Inside a motor's encoder, a glass disc turns between a detector and an infrared emitter. One piece must hold the emitter in line, keep dust off the disc and support the main circuit board. Heights count from the base that it stands on; x and y from the shaft's axis.

- Base: 29.4 across, with a centring lip 26.8 across and 0.8 high.
- Disc: 26 across, top at 3.35. Its hub is 14 across up to 4.35, then 11 across up to 8.3; the shaft ends at 8.5.
- Detector board: 11 wide, 0.8 thick, lies on the base and leaves toward -y.
- Main board: underside at 10.3. A connector under it starts at y = -15.
- Emitter: at (0, -11), 3 mm body, tip at 4.3; its 3.8 mm flange has its underside at 8.5.
- Two M2 screws at ±(13.86, 8) clamp the lot.
- Up to 100 °C.

Cap, lamp holder and spacer in one piece suggests a moulding, and PPS-GF40 keeps its shape at 100 °C under the screws' clamping.

It is a cup 10.3 mm high with 1.2 mm walls. Outside it is 29.4 mm across, which clears the connector by 0.3 mm. Inside it is 27 mm at the rim: it fits the lip with 0.1 mm all round and leaves the disc over 0.4 mm. The lid's underside at 9.1 passes 0.6 mm above the shaft's end.

The emitter's pocket hangs from the lid and joins the wall. A 3.2 mm bore guides the body, and a 4 mm counterbore, 1.8 mm deep, seats the flange. The pocket ends at 4.9, 1.5 mm above the disc. A doorway 11.8 x 1.1 mm lets the detector board out. Both ears run the full height, so the screws press on solid columns.

The model, in CadQuery:

```python
"""Emitter holder."""

from math import cos, radians, sin, sqrt
import cadquery as cq

M2_CLEAR = 2.3
EAR_CIRCLE_R, EAR_ANGLE = 16, 30
ENCODER_SCREWS = [(s * EAR_CIRCLE_R * cos(radians(EAR_ANGLE)), s * EAR_CIRCLE_R * sin(radians(EAR_ANGLE))) for s in (1, -1)]
PLASTIC_DRAFT = 1
MOULD_R = 0.5
BASE_R = 14.7
EAR_R = 2.4
MOULD_PLAY = 0.2  # on the diameter of each moulded fit
TRACK_R = 11
SENSOR_T = 0.8
SENSOR_W = 11
HOLDER_H, HOLDER_WALL = 10.3, 1.2
EMITTER_D = 3
EMITTER_FLANGE_D = 3.8
EMITTER_L = 4.2
EMITTER_SINK = 1.8


def eared(radius, ear_r, blend_r=1):
    """A disc with an ear at each of the encoder's two screws."""
    # each blend touches the ear's side at x = bx and the disc at (cx, cy)
    bx = sqrt((radius + blend_r) ** 2 - (ear_r + blend_r) ** 2)
    cx = bx * radius / (radius + blend_r)
    cy = (ear_r + blend_r) * radius / (radius + blend_r)
    return (
        cq.Workplane("XY")
        .transformed(rotate=(0, 0, EAR_ANGLE))
        .moveTo(-cx, cy)
        .threePointArc((0, radius), (cx, cy))
        .tangentArcPoint((bx, ear_r), relative=False)
        .lineTo(EAR_CIRCLE_R, ear_r)
        .threePointArc((EAR_CIRCLE_R + ear_r, 0), (EAR_CIRCLE_R, -ear_r))
        .lineTo(bx, -ear_r)
        .tangentArcPoint((cx, -cy), relative=False)
        .threePointArc((0, -radius), (-cx, -cy))
        .tangentArcPoint((-bx, -ear_r), relative=False)
        .lineTo(-EAR_CIRCLE_R, -ear_r)
        .threePointArc((-EAR_CIRCLE_R - ear_r, 0), (-EAR_CIRCLE_R, ear_r))
        .lineTo(-bx, ear_r)
        .tangentArcPoint((-cx, cy), relative=False)
        .close()
    )


ceiling = HOLDER_H - HOLDER_WALL
cavity = (
    cq.Workplane("XY")
    .circle(BASE_R - HOLDER_WALL)
    .extrude(ceiling, taper=PLASTIC_DRAFT)
    .faces(">Z")
    .edges()
    .fillet(MOULD_R)
)
part = eared(BASE_R, EAR_R).extrude(HOLDER_H, taper=PLASTIC_DRAFT).cut(cavity)

# the emitter's pocket hangs from the lid, joined to the wall
pocket = (
    cq.Workplane("YX", origin=(0, -TRACK_R, ceiling))
    .circle(EMITTER_FLANGE_D / 2 + HOLDER_WALL)
    .extrude(EMITTER_L, taper=PLASTIC_DRAFT)
)
part = (
    part.union(pocket)
    .faces(">Z")
    .workplane(origin=(0, -TRACK_R, HOLDER_H))
    .cboreHole(EMITTER_D + MOULD_PLAY, EMITTER_FLANGE_D + MOULD_PLAY, EMITTER_SINK, HOLDER_WALL + EMITTER_L)
)

# doorway over the detector board
doorway = cq.Workplane("XY", origin=(0, -BASE_R, 0)).box(
    SENSOR_W + 0.8, 8, SENSOR_T + 0.3, centered=(True, True, False)
)
screw_holes = (
    cq.Workplane("XY")
    .pushPoints(ENCODER_SCREWS)
    .circle(M2_CLEAR / 2 + 0.1)
    .extrude(HOLDER_H, taper=0.6)
)

result = part.cut(doorway).cut(screw_holes)
```
